Two muscles, one above the other, drive each leg of a small walking robot, and this piece makes them push together. From the first muscle's axle as datum, the second is parallel to it at 10 mm, and a link's 1 mm steel pin lies at 16.5 mm on the same line. Each axle has a 1.45 mm journal, 2.6 mm long between shoulders, flanked by clamps whose inner ends reach 1.2 mm from the axle. The link is 1.8 mm thick, with an eye of 2.6 mm, and needs support on both sides. The axles turn by up to about 40° either way and the link by 9°, without lubrication. At most 0.65 N acts along the line, when the muscles reverse at the end of their stroke, half of it from each muscle. Forty are needed a year, for dry indoor use.

Three pivots on one line suggest a straight bar: two eyes and a fork. The eyes are 2.4 mm thick, with 0.2 mm of running play between the shoulders, and 3 mm across. That leaves 0.75 mm of resin round each 1.5 mm bore.

The link needs a cheek on either side, so the end widens to 4 mm with a 2.0 mm gap and two 1 mm cheeks. This wide part begins only at 12 mm, past the inner ends of the clamps on the second axle, which reach to 11.2 mm. The gap starts 1.7 mm before the pin, so the link's eye turns freely.

It is resin-printed on edge, so that the fork drains. The bores are drilled, with both cheeks in one pass, because the pin must pass through them in line.

The part in CadQuery (millimetres):

```python
"""Coupler. Joins the axles of a leg's two tiers, and ends in a fork."""

import math
import cadquery as cq

PIN_D = 1                           # the link's steel pin, ISO 2338
SLIP = 0.05                         # of a pin in its drilled bore, where it runs or is bonded: a hard pin pressed in would split the resin
PIVOT_BORE = PIN_D + SLIP
PLAY = 0.2                          # between printed faces that slide
SNUG = 0.1                          # margin by which corners and edges are picked
BLOCK_T = 4
TIER = 10
EYE_D = 2.6
AXLE_EYE_D = 3
EYE_T = 2.4
LINK_T = 1.8
FORK_GAP, FORK_DEPTH = LINK_T + PLAY, 1.7
COUPLER_TAIL = 6.5
COUPLER_W, COUPLER_FORK, EYE_BLEND = 2.2, 4.5, 1.5
JOURNAL_BORE = 1.5
AXLE_EYE = (AXLE_EYE_D, JOURNAL_BORE)


def link_outline(length, width, first, second, thickness, tail=0):
    """Each eye is given by its outside and its bore, and blends into the shaft, which may run on past the second."""
    eyes = ((0, first), (length, second))
    outline = (
        cq.Workplane("YZ")
        .moveTo(0, (length + tail) / 2)
        .rect(width, length + tail)
        .extrude(thickness / 2, both=True)
    )
    for at, (outside, bore) in eyes:
        outline = outline.union(
            cq.Workplane("YZ").moveTo(0, at).circle(outside / 2).extrude(thickness / 2, both=True)
        )
    outline = (
        outline.edges("|X")
        .filter(lambda e: math.isclose(abs(e.Center().y), width / 2, abs_tol=1e-6) and e.Center().z < length + tail - SNUG)
        .fillet(EYE_BLEND)
    )
    for at, (outside, bore) in eyes:
        outline = outline.cut(
            cq.Workplane("YZ").moveTo(0, at).circle(bore / 2).extrude(thickness, both=True)
        )
    return outline


pin = TIER + COUPLER_TAIL
fork = (
    cq.Workplane("YZ")
    .moveTo(-EYE_D / 2, pin - COUPLER_FORK)
    .lineTo(EYE_D / 2, pin - COUPLER_FORK)
    .lineTo(EYE_D / 2, pin)
    .threePointArc((0, pin + EYE_D / 2), (-EYE_D / 2, pin))
    .close()
    .moveTo(0, pin)
    .circle(PIVOT_BORE / 2)
    .extrude(BLOCK_T / 2, both=True)
    .edges("<Z and |Y")
    .chamfer(0.7)
)
gap = (
    cq.Workplane("XY", origin=(0, 0, pin - FORK_DEPTH))
    .box(FORK_GAP, 2 * EYE_D, 2 * EYE_D, centered=(True, True, False))
)
coupler = (
    link_outline(TIER, COUPLER_W, AXLE_EYE, AXLE_EYE, EYE_T, tail=COUPLER_TAIL - COUPLER_FORK / 2)
    .union(fork)
    .cut(gap)
)

result = coupler
```
